When a robot's shoulder overruns its travel, this piece must stop the upper arm and take up 470 J without passing more than about 45 kN into an aluminium wall. The arm swings from 80° back to 170° forward of upright and should be met 1° past either end. It carries a steel plate with flanks 80 mm to each side of its middle line. The plate lies 77 to 92 mm from the robot's middle plane, and the arm itself begins at 92 mm. The wall offers a milled pocket with its floor at 65 mm, 6 mm deep and 34.4 mm wide round the screw, and one M12 thread, 153 mm from the shoulder axis, in the middle of the 110° that the arm never enters. The plate's short end sweeps past at a radius of 115 mm. Fitters renew the piece on site after a crash. 300 a year.

A solid block would pass on far too much force, so the piece has to crush. It is laser-cut from 25 mm mild steel plate and left soft. Two rings, 28 mm outside with 15 mm bores, face the two flanks. A ring may flatten by four fifths of its bore, 12 mm; at 40 kN, 470 J uses 11.8 mm of that. That force remains to be tested.

The ring centres lie 130 mm from the shoulder axis, so the inner edge at 116 mm clears the plate's short end by 1 mm. They are placed so that each flank's push points straight at the M12 screw, and neither blow tries to turn the piece about it.

The 34 mm wide body has round ends and beds in the pocket, which takes the thrust off the screw. At 25 mm thick it ends 2 mm short of the arm and overlaps the plate by 13 mm. The screw's head is sunk 12.5 mm, and undoing this one screw frees the stop.

CAD program (build123d, mm):

```python
"""Shoulder stop, drawn where it sits on the robot: x forward from the base's axis, y to the left from the middle plane, z up from under the foot.

The shoulder axis, J2, lies at x = 200, z = 400; the stop is on the robot's right, at negative y.
"""

import math
from dataclasses import dataclass
from build123d import *

ADD = Mode.ADD
CUT = Mode.SUBTRACT
SHOULDER_X, SHOULDER_Z = 200, 400
TRAVEL = {"J1": (-170, 170), "J2": (-80, 170), "J3": (-150, 80), "J4": (-190, 190), "J5": (-120, 120), "J6": (-360, 360)}
LEAD_IN = 0.5  # at the mouth of every seat and on turned edges
SNUG = 0.02
CRUSH_D, OVERRUN = 28, {"J2": 1, "J3": 0.5}  # the crush rings' outside diameter; they are met so many degrees past the range
PITCH = {3: 0.5, 4: 0.7, 5: 0.8, 6: 1, 8: 1.25, 10: 1.5, 12: 1, 18: 1, 25: 1.5, 32: 1.5, 36: 1.5}  # fine threads from M12
TAP_DRILL = {3: 2.5, 4: 3.3, 5: 4.2, 6: 5, 8: 6.8, 10: 8.5, 12: 11, 25: 23.5, 32: 30.5, 36: 34.5}
COARSE_M12 = (1.75, 10.2)  # pitch and drill
CLEARANCE = {3: 3.4, 4: 4.5, 5: 5.5, 6: 6.6, 8: 9, 10: 11, 12: 13.5}
COUNTERBORE = {3: 6.5, 4: 8, 5: 9.5, 6: 11, 8: 14, 12: 20}
DRILL_POINT, JIG_POINT = 140, 118
UNIT = {"X": Vector(1, 0, 0), "Y": Vector(0, 1, 0), "Z": Vector(0, 0, 1)}


def point(axis, level, u=0, v=0):
    """u and v are (y, z) across X, (x, z) across Y and (x, y) across Z."""
    return Vector({"X": (level, u, v), "Y": (u, level, v), "Z": (u, v, level)}[axis])


def polar(radius, angle, at=(0, 0)):
    return at[0] + radius * math.cos(math.radians(angle)), at[1] + radius * math.sin(math.radians(angle))


def facing(way, level, u=0, v=0):
    """A place on a face, with its z along way."""
    axis = way[1]
    return Plane(point(axis, level, u, v), UNIT["Y" if axis == "X" else "X"], UNIT[axis] * int(way[0] + "1")).location


@dataclass(frozen=True)
class Holes:
    """Like holes in the face that looks along way. kind: drilled, blind, tapped, tapped through, reamed, seat (H7), recess or slot."""

    way: str
    level: float
    spots: list
    d: float
    depth: float
    kind: str = "drilled"
    sink: tuple = (0, 0)  # counterbore: diameter, depth
    above: float = 0  # metal that stands over the face there
    frame: Location = Location()
    on: float = 0  # the tap's drill goes on so deep, as a way for grease
    about: tuple = (0, 0)  # the pilot that a slot points at: its dowel clocks the piece, and doesn't centre it
    coarse: bool = False  # the thread of an M12 screw

    @property
    def pitch(self):
        return COARSE_M12[0] if self.coarse else PITCH.get(self.d, 0)

    @property
    def places(self):
        return [self.frame * facing(self.way, self.level, *spot) for spot in self.spots]

    @property
    def drilled_depth(self):
        return self.on or self.depth + {"tapped": 3 * self.pitch, "blind": 0}.get(self.kind, 1.5)

    @property
    def floor(self):
        return self.level - int(self.way[0] + "1") * self.depth

    @property
    def drill_d(self):
        if "tapped" in self.kind:
            return COARSE_M12[1] if self.coarse else TAP_DRILL[self.d]
        return self.d - 0.2 if self.kind == "reamed" else self.d

    def profile(self):
        r, top = self.d / 2, self.above
        if self.sink[0]:
            mouth = [(self.sink[0] / 2, top), (self.sink[0] / 2, -self.sink[1]), (r, -self.sink[1])]
        elif self.kind in ("seat", "reamed"):
            mouth = [(r + LEAD_IN, 0), (r, -LEAD_IN)]
        else:
            mouth = [(r, top)]
        floor = [(0, -self.depth)]
        if self.kind in ("tapped", "reamed", "blind"):
            core = self.drill_d / 2
            tip = self.drilled_depth + core / math.tan(math.radians((JIG_POINT if self.kind == "blind" else DRILL_POINT) / 2))
            floor = [(core, -self.depth), (core, -self.drilled_depth)] * (core < r) + [(0, -tip)]
        return [(0, mouth[0][1]), *mouth, (r, -self.depth), *floor]


def screw_holes(way, level, spots, size, depth, sunk=0, **more):
    return Holes(way, level, spots, CLEARANCE[size], depth, sink=(COUNTERBORE[size], sunk) if sunk else (0, 0), **more)


AT_J2 = (SHOULDER_X, SHOULDER_Z)
ARM_W = 160
PLATE_R = 130
J2_STOP_T = 25
J2_STOP_Y = -65
J2_STOP_BODY = 34
J2_STOP_TAIL = 12
J2_STOP_ANGLE, J2_STOP_SPREAD = 270 - sum(TRAVEL["J2"]) / 2, 180 - (TRAVEL["J2"][1] - TRAVEL["J2"][0]) / 2 - OVERRUN["J2"]  # about J2; from there to the arm when they meet
J2_STOP_MEETS = math.degrees(math.asin((ARM_W + CRUSH_D) / 2 / PLATE_R))  # from the arm to the ring that it touches
J2_STOP_R = PLATE_R * math.cos(math.radians(J2_STOP_MEETS)) / math.cos(math.radians(J2_STOP_SPREAD))  # both blows aim at the screw
J2_STOP_AT = polar(J2_STOP_R, J2_STOP_ANGLE, AT_J2)
J2_STOP_RINGS = [polar(PLATE_R, J2_STOP_ANGLE + side * (J2_STOP_SPREAD - J2_STOP_MEETS), AT_J2) for side in (1, -1)]
J2_STOP_HOLE = screw_holes("-Y", J2_STOP_Y - J2_STOP_T, [J2_STOP_AT], 12, J2_STOP_T, 12.5)
J2_STOP_BORES = Holes("-Y", J2_STOP_HOLE.level, J2_STOP_RINGS, 15, J2_STOP_T)


def outline(points, radii=None):
    """A closed outline; radii rounds the corners that it names by their number."""
    with BuildSketch() as sketch:
        Polygon(*points, align=None)
        for k, radius in (radii or {}).items():
            fillet(sketch.vertices().sort_by_distance((*points[k], 0))[0], radius)
    return sketch.sketch


def disc(d, at=(0, 0)):
    with BuildSketch() as sketch:
        with Locations(at):
            Circle(d / 2)
    return sketch.sketch


def prism(sketch, axis, start, end, mode=ADD, taper=0, frame=Location()):
    """Extrudes the sketch along an axis, from one level to another."""
    plane = {"X": Plane.YZ.offset(start), "Y": Plane.XZ.offset(-start), "Z": Plane.XY.offset(start)}[axis]
    way = (frame * Pos(UNIT[axis] * (end - start))).position - frame.position
    faces = [frame * plane.location * face for face in sketch.faces()]
    faces = [face if face.normal_at().dot(way) > 0 else -face for face in faces]
    return extrude(faces, abs(end - start), taper=taper, mode=mode)


def turned(profile, axis="Z", at=(0, 0), mode=ADD, radii=None):
    """Revolves a profile of (radius, level) about an axis."""
    origin, radial = point(axis, 0, *at), UNIT["Y" if axis == "X" else "X"]
    plane = Plane(origin, radial, radial.cross(UNIT[axis]))
    return revolve(plane * outline(profile, radii).face(), Axis(origin, UNIT[axis]), mode=mode)


def slot_outlines(holes):
    sketches = []
    for u, v in holes.spots:
        with BuildSketch() as sketch:
            with Locations((u, v)):
                SlotCenterToCenter(2, holes.d + SNUG, rotation=math.degrees(math.atan2(v - holes.about[1], u - holes.about[0])))
        sketches.append(sketch.sketch)
    return sketches


def drill(*groups):
    for holes in groups:
        if holes.kind == "slot":
            for slot in slot_outlines(holes):
                prism(slot, holes.way[1], holes.level, holes.floor, CUT)
        else:
            tool = turned(holes.profile(), mode=Mode.PRIVATE).solid()
            add([tool.moved(place) for place in holes.places], mode=CUT)


def groove_between(a, b, width):
    """A slot with round ends about two points."""
    with BuildSketch() as sketch:
        SlotCenterPoint(((a[0] + b[0]) / 2, (a[1] + b[1]) / 2), b, width)
    return sketch.sketch


def j2_stop_body(grown=0):
    return groove_between(J2_STOP_AT, polar(J2_STOP_TAIL, J2_STOP_ANGLE, J2_STOP_AT), J2_STOP_BODY + 2 * grown)


def j2_stop_outline():
    with BuildSketch() as sketch:
        add([j2_stop_body(), *(disc(CRUSH_D, at) for at in J2_STOP_RINGS)])
        fillet(sketch.vertices().filter_by(lambda v: abs(math.dist((v.X, v.Y), J2_STOP_AT) - J2_STOP_BODY / 2) < 0.01
                                           and any(abs(math.dist((v.X, v.Y), at) - CRUSH_D / 2) < 0.01 for at in J2_STOP_RINGS)), 2)
    return sketch.sketch


with BuildPart() as stop:
    prism(j2_stop_outline(), "Y", J2_STOP_HOLE.level, J2_STOP_Y)
    drill(J2_STOP_HOLE, J2_STOP_BORES)

result = stop.part
```
